Two of these arms carry the tipping tray of a parcel robot. Each swings 50 degrees about a fixed bolt and reaches up through a 13 mm wide slot in the plastic cover to a rail of the tray's frame.

Take the hinge axis as datum, y toward the tray's middle, z up, tray level.
- Bolt shoulder: 10 mm diameter, 12 mm long. A plastic bush 12 mm outside and 10 mm long, with a 1 mm flange, runs on it.
- Rail: steel tube 30 mm wide and 15 mm high, lying along the hinge's direction. Its underside is at z 67 and its middle at y 22. Its lower wall has two holes for M5 at y 15 and y 29.

If the tray jams in mid-stroke at the drive's peak torque, the link pushes with 800 N; take 530 N of it on one arm, in any direction square to the axis. The fitter lowers the frame onto both arms at once. Until then each arm leans on the end of a notch in the chassis sheet, at y 42 and z 45 to 47. Indoor use; 3,000 a year.

The slot and the 12 mm shoulder leave room for a 10 mm plate, so I mill the arm's outline from 6061-T6, which cuts fast. A bent sheet arm would need a separate bearing housing and a head for the threads.

The eye has a 13 mm radius round a 12 H7 bore for the bush, with small lead-ins for pressing. From there the arm widens to a 38 mm head. With 530 N sideways, the moment is greatest at the saddle's floor, 67 mm up, where it is 36 N m; over 10 × 38 mm, less the two 5 mm threads, that gives 15 MPa, far below yield.

On top is a saddle 30.6 mm wide and 5 mm deep, with 2 mm bevels, so the 30 mm rail finds its place as it is lowered. The saddle's cheeks take side load off the screws. Two M5 threads, 11 mm deep, meet the rail's holes. Powder paint goes on with the fits masked.

The model, in FreeCAD:

```python
"""Hinge arm. The origin is on the hinge axis, at one face of the plate; x points toward the tray's middle (the brief's y), y up (the brief's z), and z along the axis."""

import math
import FreeCAD as App
import Part
from FreeCAD import Vector

FLANGE_TOP = 177
STOP_H = 20
BUSH_D = 12
HINGE_Y, HINGE_Z = -152, 130
HINGE_ARM_T, HINGE_EYE_R, HEAD_W, HEAD_SCREW = 10, 13, 38, 7
ARM_HEAD_H = 25
SADDLE_W, SADDLE_H, SADDLE_LEAD = 30.6, 5, 2  # the rail drops into the saddle
HINGE_RAIL_Y = -130
CRADLE_LOW = FLANGE_TOP + STOP_H


def both(half):
    """A closed outline from its right half, given from the bottom up."""
    return [*half, *[(-p[0], *p[1:]) for p in reversed(half)]]


def pairs(points):
    """The points and their mirror images in the first coordinate."""
    return [(s * p[0], *p[1:]) for p in points for s in (1, -1)]


def drill(part, plane, points, d, depth):
    """Holes from a sketch plane, along its normal."""
    holes = [Part.makeCylinder(d / 2, depth, Vector(u, v, 0)).transformed(plane.toMatrix()) for u, v in points]
    return part.cut(holes)


def tapped(part, plane, points, d, core, thread, deep):
    """Blind tapped holes: the thread at its major diameter, the core hole beyond it."""
    part = drill(part, plane, points, d, thread)
    return drill(part, plane, points, core, deep)


BORE_LEAD = 0.5


def lead_in(part, d):
    edges = [e for e in part.Edges if isinstance(e.Curve, Part.Circle) and abs(e.Curve.Radius - d / 2) < 0.001]
    return part.makeChamfer(BORE_LEAD, edges)


def hanger(r, y, rise):
    """An eye of radius r about the origin under a head, whose saddle has its middle at (y, rise)."""
    neck, top = rise - ARM_HEAD_H, rise + SADDLE_H
    touch = lambda x, s: math.atan2(neck, x) + s * math.acos(r / math.hypot(x, neck))
    a, b = touch(y + HEAD_W / 2, -1), touch(y - HEAD_W / 2, 1)
    start, low, end = [Vector(r * math.cos(t), r * math.sin(t), 0) for t in (b, (a + b) / 2 + math.pi, a)]
    head = Part.makePolygon([
        end,
        Vector(y + HEAD_W / 2, neck, 0),
        Vector(y + HEAD_W / 2, top, 0),
        Vector(y - HEAD_W / 2, top, 0),
        Vector(y - HEAD_W / 2, neck, 0),
        start,
    ])
    eye = Part.Arc(start, low, end).toShape()
    return Part.Face(Part.Wire(head.Edges + [eye]))


def saddle(part, y, rise, t):
    """The seat of a rail, with its lead-in and two threads."""
    half, top = SADDLE_W / 2, rise + SADDLE_H
    corners = [Vector(y + u, v, 0) for u, v in both([(half, rise), (half, top - SADDLE_LEAD), (half + SADDLE_LEAD, top)])]
    seat = Part.Face(Part.makePolygon(corners + corners[:1])).extrude(Vector(0, 0, t))
    plane = App.Placement(Vector(y, rise, t / 2), App.Rotation(Vector(1, 0, 0), 90))
    return tapped(part.cut(seat), plane, pairs([(HEAD_SCREW, 0)]), 5, 4.2, 11, 14)


def make_hinge_arm():
    arm = hanger(HINGE_EYE_R, HINGE_RAIL_Y - HINGE_Y, CRADLE_LOW - HINGE_Z).extrude(Vector(0, 0, HINGE_ARM_T))
    arm = arm.cut(Part.makeCylinder(BUSH_D / 2, HINGE_ARM_T))  # H7
    arm = lead_in(arm, BUSH_D)
    arm = saddle(arm, HINGE_RAIL_Y - HINGE_Y, CRADLE_LOW - HINGE_Z, HINGE_ARM_T)
    return arm.removeSplitter()


result = make_hinge_arm()
Part.show(result)
```
